- Two carbon springs in a prosthetic foot part toward the heel like an open beak. This piece sits between them and makes the heel stiffen steadily as they close at landing.
- Datum O, heelward positive. Upper spring's underside: rises from O at 22.5°, then blends on a 70 mm radius into a level 8.85 mm above O.
- Lower spring's top: rises to O at 22.5° and falls behind it at 16.5°, with that corner rounded to 45 mm radius.
- Both springs are at least 41 mm wide here. A screwed-on plate begins 34.5 mm behind O.
- Landing at 1,230 N closes the gap by up to about 17%, 2 million times.
- Water and grit, −20 to 50 °C.
- Yearly need: 1,500.

A squeeze of 17% is mild enough for solid rubber. Natural rubber of 80 Shore A is firm enough to take a useful share of the landing load and still works at −20 °C.

The wedge runs from O to 25 mm behind it. At O the rounded corner already leaves a 2.7 mm gap, so the piece has no feather edge to tear; at the rear it is 15.5 mm tall. Both faces copy the springs, so it carries from the first contact. It ends 9.5 mm short of the screwed-on plate.

At 36 mm wide it stays inside both springs' edges with room to bulge. The upper face is bonded and the lower one is free, because the lower spring slides a little as it bends. The mould parts along that lower face.

The model, in build123d:

```python
"""Heel wedge.

The keel is the upper spring, the heel leaf the lower one. Z points up and the heel lies toward +X; datum O is at x = -42, y = 0, z = 38.15.
The adapter is the ankle piece screwed on top of the keel; it serves here only to work out where the keel lies.
"""

import math
from build123d import *

TONGUE_SLOPE = 20
TONGUE_T = 11
HOLE_X = -34.5
HOLE_Z = 60
KEEL_Z, KEEL_SLOPE = 57, 22.5
SEAT_R, SEAT_UNDER_R = 50, 70  # where the level seat turns into the slope
KEEL_SEAT_T = 10
KEEL_ROOT_T = 5.8
ROOT_TAPER = 2
TAIL_X = 46
KEEL_TIP_X = -152
BALL_Z = 9
BALL_R = 70
JOINT_X = -82
LEAF_HEEL_T = 3.2
ARCH_X, ARCH_R, LEAF_HEEL_R, LEAF_CURL = -42, 45, 50, 24
HEEL_SEAT_X = 27
HEEL_SEAT_Z = 16.5
WEDGE_X, WEDGE_HALF = (-42, -17), 18  # 80 Shore A; lies on both leaves, so that the heel stiffens evenly as they close


def sin(degrees):
    return math.sin(math.radians(degrees))


def cos(degrees):
    return math.cos(math.radians(degrees))


def tan(degrees):
    return math.tan(math.radians(degrees))


def sloped(x, z, degrees):
    """A plane through (x, 0, z) that rises toward the heel."""
    return Plane((x, 0, z), x_dir=(cos(degrees), 0, sin(degrees)), z_dir=(-sin(degrees), 0, cos(degrees)))


FLOOR = sloped(HOLE_X, HOLE_Z, TONGUE_SLOPE)  # of two hollows in the adapter's top
SEAT = FLOOR.offset(-TONGUE_T)  # the adapter's seat curves down to this slope
SEAT_KNEE_X = SEAT.origin.X + (KEEL_Z - SEAT.origin.Z) / tan(TONGUE_SLOPE)
SEAT_BEND_X = SEAT_KNEE_X + SEAT_R * tan(TONGUE_SLOPE / 2)  # where adapter and keel leave the level
SEAT_UNDER_Z, SHANK_SLOPE = KEEL_Z - KEEL_SEAT_T, KEEL_SLOPE + ROOT_TAPER
SHANK = sloped(SEAT_BEND_X - SEAT_R * tan(SHANK_SLOPE / 2), KEEL_Z, SHANK_SLOPE)  # the keel's upper face ahead of the seat
ROOT = SHANK.from_local_coords((-SEAT_R * tan(SHANK_SLOPE / 2), 0, -KEEL_ROOT_T))  # the straight of its underside, run on toward the heel, passes through here
JOINT = sloped(JOINT_X, ROOT.Z + (JOINT_X - ROOT.X) * tan(KEEL_SLOPE), KEEL_SLOPE)


def meet(a, slope_a, b, slope_b):
    """Where two lines of the side view cross, each given by a point (x, z) and its slope in degrees."""
    x = (b[1] - a[1] + a[0] * tan(slope_a) - b[0] * tan(slope_b)) / (tan(slope_a) - tan(slope_b))
    return x, a[1] + (x - a[0]) * tan(slope_a)


def on(plane, along=0, up=0):
    point = plane.from_local_coords((along, 0, up))
    return point.X, point.Z


def fair(corners):
    """Straights from corner to corner, each (u, v, radius), joined by arcs."""
    points, edges = [Vector(*c[:2]) for c in corners], []
    last = points[0]
    for before, corner, after, (_, _, radius) in zip(points, points[1:], points[2:], corners[1:]):
        way_in, way_out = (corner - before).normalized(), (after - corner).normalized()
        reach = radius * tan(way_in.get_angle(way_out) / 2)
        assert (corner - way_in * reach - last).dot(way_in) > 0, corner
        edges.append(Edge.make_line(last, corner - way_in * reach))
        last = corner + way_out * reach
        if radius:
            edges.append(Edge.make_tangent_arc(corner - way_in * reach, way_in, last))
    return Wire([*edges, Edge.make_line(last, points[-1])])


def side_line(corners):
    """A line of the side view from toe to heel, run on past its ends."""
    ends = [tuple(Vector(*a[:2]) + (Vector(*a[:2]) - Vector(*b[:2])).normalized() * 30)[:2] for a, b in (corners[:2], corners[:-3:-1])]
    return Plane.XZ * fair([(*ends[0], 0), *corners[1:-1], (*ends[1], 0)])


def below(line, half=50):
    """All that lies under a line of the side view."""
    a, b = line @ 0, line @ 1
    rest = Wire.make_polygon([b, (b.X, 0, -40), (a.X, 0, -40), a], close=False)
    return Solid.extrude(Pos(Y=-half) * Face(Wire([*line.edges(), *rest.edges()])), (0, 2 * half, 0))


def keel_under():
    """The keel's underside: level at the toes, straight along the heel leaf, and level again on the screwed-on plate."""
    return side_line([(KEEL_TIP_X, BALL_Z, 0), (*meet((0, BALL_Z), 0, on(JOINT), KEEL_SLOPE), BALL_R),
                      (*meet(on(JOINT), KEEL_SLOPE, (0, SEAT_UNDER_Z), 0), SEAT_UNDER_R), (TAIL_X, SEAT_UNDER_Z, 0)])


def leaf_line(arch_depth, heel_depth):
    """A side line of the heel leaf, this far under its upper face at the arch and at the heel."""
    arch, radius = Vector(meet(on(JOINT), KEEL_SLOPE, (ARCH_X, 0), 90)), LEAF_HEEL_R - LEAF_HEEL_T + heel_depth
    centre = Vector(HEEL_SEAT_X, HEEL_SEAT_Z + LEAF_HEEL_R)

    def falling(point, r):
        """The slope of the line from a point that touches the heel's curve from below."""
        way = centre - point
        return math.degrees(math.atan2(way.Y, way.X) - math.asin(r / way.length))

    turn = KEEL_SLOPE - falling(arch, LEAF_HEEL_R - LEAF_HEEL_T)
    knee = arch - Vector(arch_depth * tan(turn / 2), arch_depth).rotate(Axis.Z, KEEL_SLOPE)
    tip = (HEEL_SEAT_X + radius * sin(LEAF_CURL), centre.Y - radius * cos(LEAF_CURL))
    return side_line([(*on(JOINT, -10, -arch_depth), 0), (knee.X, knee.Y, ARCH_R - arch_depth),
                      (*meet((knee.X, knee.Y), falling(knee, radius), tip, LEAF_CURL), radius), (*tip, 0)])


def leaf_top():
    return leaf_line(0, 0)


with BuildPart() as wedge:
    with BuildSketch():
        with Locations((sum(WEDGE_X) / 2, 0)):
            RectangleRounded(WEDGE_X[1] - WEDGE_X[0], 2 * WEDGE_HALF, 2)
    extrude(amount=KEEL_Z)
    add(below(keel_under()), mode=Mode.INTERSECT)
    add(below(leaf_top()), mode=Mode.SUBTRACT)

result = wedge.part
```
